A 4 mm stainless plunger slides in and out of the side of a pump's plastic centre block, a few millimetres per stroke and up to 180 strokes a minute. It needs a guide there, which also keeps the plunger's O-ring in place. The hole in the block is 10 mm across and 7 mm deep from the block's face. At its bottom is the O-ring's room, 7.3 mm across. A toothed spring ring, 0.4 mm thick, is pushed in after the guide and must stay below the face. The air is at up to 7 bar, may be dry, and there is no regular greasing. Side loads are small. Each pump has two of these, so plan for 8,000 a year.

Acetal slides well on stainless steel without grease, and it moulds accurately in a piece this small. The guide is a plain ring 6 mm long. With the 0.4 mm spring ring it takes up 6.4 of the 7 mm, so both stay below the block's face.

The outside is 9.75 mm at its larger end and drops easily into the 10 mm hole. It overlaps the 7.3 mm O-ring room all round and so closes it. The bore is 4.25 mm, which leaves 0.25 mm for the plunger to slide freely even if the holes are slightly out of line. A flat 0.6 mm deep runs along one side. The gate is on it, so the mark it leaves can't touch the wall of the hole.

The model, in CadQuery:

```python
"""Plunger bushing."""

import math
import cadquery as cq

DRAFT = 0.6
GATE_SUNK = 0.6  # a flat on a piece that sits in a bore keeps its gate's vestige off the wall
PLUNGER_D = 4
BUSHING_D = 10
BUSHING_L = 6

bore_r = (PLUNGER_D + 0.25) / 2
top_r = (BUSHING_D - 0.25) / 2
flat_x = top_r - GATE_SUNK
narrowing = BUSHING_L * math.tan(math.radians(DRAFT))

bushing = (
    cq.Workplane("XZ")
    .polyline([(bore_r, 0), (top_r - narrowing, 0), (top_r, BUSHING_L), (bore_r, BUSHING_L)])
    .close()
    .revolve(360, (0, 0, 0), (0, 1, 0))
)

# A flat along the +x side, drafted from the parting's height
gate_flat = (
    cq.Workplane("XZ")
    .polyline([(flat_x - narrowing, 0), (BUSHING_D, 0), (BUSHING_D, BUSHING_L), (flat_x, BUSHING_L)])
    .close()
    .extrude(BUSHING_D, both=True)
)

result = bushing.cut(gate_flat)
```
